- Joins two steel sheets that meet at right angles, at 18 places in the housing of a benchtop centrifuge. That makes 10,800 a year.
- Datum: the corner between the two sheets' faces. The first sheet keeps the lug for good. The second, 2 or 4 mm thick, must come off for service; its M6 × 12 screw stands 21 mm from the first sheet's face.
- At ten places the first sheet is a cylinder of 240 mm outside radius, with a 5.1 mm locating hole 21 mm from the second sheet.
- Worst load: someone pushes the open lid back with 100 N, 519 mm from its hinges, while two gas springs hold it at a lever of 34 mm. Each hinge then presses down with 100 × 519 / 34 / 2 = 0.76 kN. Its pin stands 64 mm out from the cylinder, in line with one lug. With the lid's weight, take 0.8 kN, pressing the second sheet onto the lug.
- Indoors, with occasional spills.

With 10,800 a year and one bend, this is a laser-cut S460MC angle, tumbled, then welded to its first sheet and powder-coated with it.

The load sets the thickness and the steel. The hinge presses 34 mm beyond the leg's end, and the lug's screw keeps the second sheet from tipping. Without help from that sheet's own stiffness, 0.8 kN acts 61 mm from the middle of the welded leg: 800 × 61 / (20 × 6² / 6) = 407 MPa. At the thread, 43 mm from the pin, the hole leaves 14 mm of width: 800 × 43 / (14 × 6² / 6) = 410 MPa. S235 yields at 235, so a lug of it would stay bent. S460MC yields at 460, so one lug at each hinge holds, with 50 MPa to spare. This steel can be bent to an inside radius of its own thickness, which is the 6 mm drawn, and it welds to the plain steel sheets. All 18 lugs are made of it, so that no weaker one can end up at a hinge. In 4 mm steel the welded leg would see 930 MPa. The 6 mm also gives the M6 screw six turns of thread, so no nut has to be held inside the housing.

Both legs are 30 mm long. That leaves 6 mm of flat between the thread and the bend, and 6 mm beyond the thread.

At 20 mm wide, the lug's edges stand only 0.2 mm off the 240 mm cylinder, close enough to weld. A 5.1 mm hole in the welded leg takes a pin that places it on the cylinder.

CAD program (build123d, mm):

```python
"""Lug."""

from build123d import *

LUG = 30
LUG_T = 6  # in S460MC; S235 would stay bent at the hinges
LUG_HOLE = 21
PILOT = 5.1  # holes that are pinned together for welding
CUT = Mode.SUBTRACT


def rod(d, start, end):
    way = Vector(end) - Vector(start)
    return Solid.make_cylinder(d / 2, way.length, Plane(start, z_dir=way))


def folded(points, t):
    """The section of a bent sheet from its outside corners, anticlockwise; the inside radius is t."""
    with BuildLine() as line:
        FilletPolyline(*points, radius=2 * t)
    return Face(line.wire().offset_2d(t, side=Side.LEFT))


def bores(d, places, z0, z1, plane=Plane.XY):
    return [plane * rod(d, (*p, z0), (*p, z1)) for p in places]


with BuildPart() as part:
    with BuildSketch(Plane.XZ):
        add(folded([(0, LUG), (0, 0), (LUG, 0)], LUG_T))
    extrude(amount=10, both=True)
    add(bores(6, [(LUG_HOLE, 0)], 0, LUG_T) + bores(PILOT, [(0, LUG_HOLE)], 0, LUG_T, Plane.YZ), mode=CUT)

result = part.part
```
